The left side of our indoor robot needs a cover over drive wheel and frame, 500 a year. Datum: floor, middle of the robot; x rearward, y outward to the left.

It may not stand out beyond y 290, nor rise above z 185, where the safety scanners look out. Corner guards begin at x ±340, with their faces at y 283. Casters at (±345, 203) swing out past the cover: wheel tops at z 125, swept radius 102. The drive wheel's outer face is at y 239.

Three mounting blocks, 50 wide, stand behind the face at x −190, 20 and 230, z 157 to 172. Two steel stays at x −115 and 155 end at y 279 and back the lower part. A 520 mm light strip stands on the cover's top, on feet between 7 and 23 mm in from the face.

It meets only knocks from feet and trolleys. The robot crosses 15 mm sills.

A large, shallow cover at 500 a year doesn't repay an injection tool, so I vacuum form it in ABS and trim it. The wall is 3 mm, with 3° of draft and rounded edges.

The shape is a pan 24 deep. That depth gives the light strip's feet, which reach 23 in, a flange to stand on. With the face at y 283 it lies flush with the guards, and it stops 2 to 3 short of them at both ends.

Over the casters the lower edge is at about z 128, nearly 3 above the wheels' tops, so they can swing out beneath it. Between them the skirt drops to about 21, which hides the drive wheel and still clears a 15 mm sill by 5 to 6.

A skirt this deep would flex when kicked. Its inner face lies 1 mm from the stays, which then take the push. The blocks are bonded to the back of the face, so no screw shows.

The part in CadQuery (millimetres):

```python
"""Left fender."""

import math
import cadquery as cq

Z = cq.Vector(0, 0, 1)
WALL, DRAFT, EDGE_R = 3, 3, 6
SLOPE = math.tan(math.radians(DRAFT))
FENDER_TOP = 180
FENDER_DEPTH = 24
ARCH_Z = 129
SKIRT_Z = 22
SIDE_END = 337
SIDE_FENDER = [(-SIDE_END, FENDER_TOP, 9), (-SIDE_END, ARCH_Z, 9), (-222, ARCH_Z, 45), (-182, SKIRT_Z, 14), (222, SKIRT_Z, 14),
               (238, ARCH_Z, 40), (SIDE_END, ARCH_Z, 9), (SIDE_END, FENDER_TOP, 9)]


def outline(points):
    """A polygon of corners (u, v, radius)."""
    s = cq.Sketch().polygon([p[:2] for p in points + points[:1]])
    for u, v, r in points:
        s = s.reset().vertices(cq.selectors.NearestToPointSelector((u, v, 0))).fillet(r)
    return s.reset()


def drafted(points, z0, z1, edge_r, draft=DRAFT):
    """An outline at z0, drawn up to z1 with draft and a rounded top edge."""
    return (
        cq.Workplane("XY", origin=(0, 0, z0))
        .placeSketch(outline(points))
        .extrude(z1 - z0, taper=draft)
        .faces(">Z")
        .edges()
        .fillet(edge_r)
    )


def grown(points, by):
    """An anticlockwise outline with rounded corners, moved outward."""
    out = []
    for a, b, c in zip(points[-1:] + points, points, points[1:] + points):
        u = cq.Vector(b[0] - a[0], b[1] - a[1], 0).normalized()
        v = cq.Vector(c[0] - b[0], c[1] - b[1], 0).normalized()
        shift = (u + v).cross(Z) * (by / (1 + u.dot(v)))
        out.append((b[0] + shift.x, b[1] + shift.y, b[2] + math.copysign(1, u.cross(v).z) * by))
    return out


def fender_form(face, inset=0):
    """A pan with its outer face on z = 0; y is the height above the floor."""
    return drafted(grown(face, FENDER_DEPTH * SLOPE - inset), -FENDER_DEPTH, -inset, EDGE_R - inset)


result = fender_form(SIDE_FENDER).cut(fender_form(SIDE_FENDER, WALL))
```
